- Keeps six leads in order where they cross a carriage plate, and keeps two of them off a bellows.
- Heights are from the plate's top; x runs to the right and y to the rear, both from the middle of the plate's square hole for the ram.
- Leads run along x, centres 15 mm up: 12.5 mm diameter at y = 200, 7 at 186, 12.5 at 172, 7 at 158, 8 at 144 and 8 at 130.
- The plate ends at y = 175. Beyond it lies the bellows, its top level with the plate.
- Plate threads: M4, 10 deep, at x = -130, y = 128 and 162.
- Leads come with plugs fitted, so they can't be threaded through holes. They must go in and out by hand.
- Each lead tugs with up to 10 N in a hard stop.
- 40 a year, in grit, at 5 to 40 °C.

Each lead gets a round seat of its own diameter, open at the top through a throat 0.8 times as wide. The lead is pressed in and stays, and its plug never has to pass. That calls for a material that is kind to cable jackets, and for six odd-sized undercut seats. Sintered PA12 gives both without a mould, which 40 pieces a year wouldn't justify.

The comb is 10 mm thick, 90 mm long and 21 mm high. Its foot, 50 x 20 x 3 mm, ends at y = 170, on the plate. From there the comb reaches out freely, 3 mm above the bellows, to hold the leads at 186 and 200.

The free arm is weakest under the seat at y = 172, where 5.75 mm of height remains. Two leads at 10 N bend it with 420 N mm: 420 / (10 x 5.75² / 6) = 8 MPa. The foot bears more, across its two screw holes. Six leads that tug along x, 13.5 mm above the middle of its thickness, bend it with 60 x 13.5 = 810 N mm: 810 / ((50 - 2 x 4.5) x 3² / 6) = 13 MPa. Both are low for nylon. Small chamfers at the top edges guide the leads in.

CAD program (build123d, mm):

```python
"""Lead comb."""

from functools import cache
from build123d import *

CLEAR = {3: 3.4, 4: 4.5, 5: 5.5, 6: 6.6, 8: 9, 10: 11, 12: 13.5, 16: 17.5}
LEAD_IN = 0.5
GUARD_FOOT_T = 3
CHAIN = {"X": (118, 35, 56, 100), "Y": (90, 35, 46, 100), "Z": (50, 30, 42, 75)}
LANE = 14
POWER_D = 12.5
ENCODER_D = 7
TRUNK_D = 8
OVER = 15
COMB_X, COMB_T, COMB_H, COMB_END, COMB_THROAT = -120, 10, 21, 10, 0.8  # middle in x, thickness, top, length past the outer leads' centres; a throat is that share of its lead
COMB_FOOT, COMB_BOLTS = (20, 50), 34
Z_CHAIN_Y = 65
Z_UP_Y = Z_CHAIN_Y + CHAIN["Z"][3]
AIR_D = 8
UP = (0, 0, 1)
RIGHT = (1, 0, 0)
BACK = (0, 1, 0)
HANGING = (Align.CENTER, Align.CENTER, Align.MAX)


def row(count, pitch, middle=0):
    return [middle + (i - (count - 1) / 2) * pitch for i in range(count)]


def grid(xs, ys, zs):
    xs, ys, zs = (v if isinstance(v, (list, tuple)) else [v] for v in (xs, ys, zs))
    return [(x, y, z) for x in xs for y in ys for z in zs]


def pair(pitch, middle=0):
    return row(2, pitch, middle)


def place(origin, z=UP, x=None):
    return Plane(origin=origin, z_dir=z, x_dir=x or (BACK if z[0] else RIGHT)).location


def facing(points, way):
    return [place(p, way) for p in points]


def block(x, y, z, mode=Mode.ADD):
    """A box between the limits x, y and z."""
    with Locations([(sum(x) / 2, sum(y) / 2, sum(z) / 2)]):
        Box(abs(x[1] - x[0]), abs(y[1] - y[0]), abs(z[1] - z[0]), mode=mode)


def drilled(points, way, d, depth):
    """Holes in the face that looks that way."""
    with Locations(*facing(points, way)):
        Cylinder(d / 2, depth, align=HANGING, mode=Mode.SUBTRACT)


def onto(lane):
    """The y of a lead's centre; lane 0 is the rearmost."""
    return Z_UP_Y - 10 + LANE * (5 - lane)


COMB_LEADS = (POWER_D, ENCODER_D, POWER_D, ENCODER_D, TRUNK_D, AIR_D)
COMB_Y = (onto(len(COMB_LEADS) - 1) - COMB_END, onto(0) + COMB_END)
COMB_HOLES = (COMB_X - COMB_T, pair(COMB_BOLTS, COMB_Y[0] + COMB_FOOT[1] / 2))


@cache
def make_lead_comb():
    """Six leads are pressed into its seats. It reaches past the carriage plate's edge, and keeps the two rearmost off the bellows."""
    face = COMB_X + COMB_T / 2
    with BuildPart() as p:
        with BuildSketch(Plane.YZ.offset(face)) as side:
            with Locations((sum(COMB_Y) / 2, (GUARD_FOOT_T + COMB_H) / 2)):
                Rectangle(COMB_Y[1] - COMB_Y[0], COMB_H - GUARD_FOOT_T)
            for lane, d in enumerate(COMB_LEADS):
                with Locations((onto(lane), OVER)):
                    Circle(d / 2, mode=Mode.SUBTRACT)
                    Rectangle(COMB_THROAT * d, COMB_H, align=(Align.CENTER, Align.MIN), mode=Mode.SUBTRACT)
            chamfer(side.vertices().group_by(Axis.Y)[-1], LEAD_IN)
        extrude(amount=-COMB_T)
        block((face - COMB_FOOT[0], face), (COMB_Y[0], COMB_Y[0] + COMB_FOOT[1]), (0, GUARD_FOOT_T))
        drilled(grid(*COMB_HOLES, GUARD_FOOT_T), UP, CLEAR[4], GUARD_FOOT_T)
    return p.part


result = make_lead_comb()
```
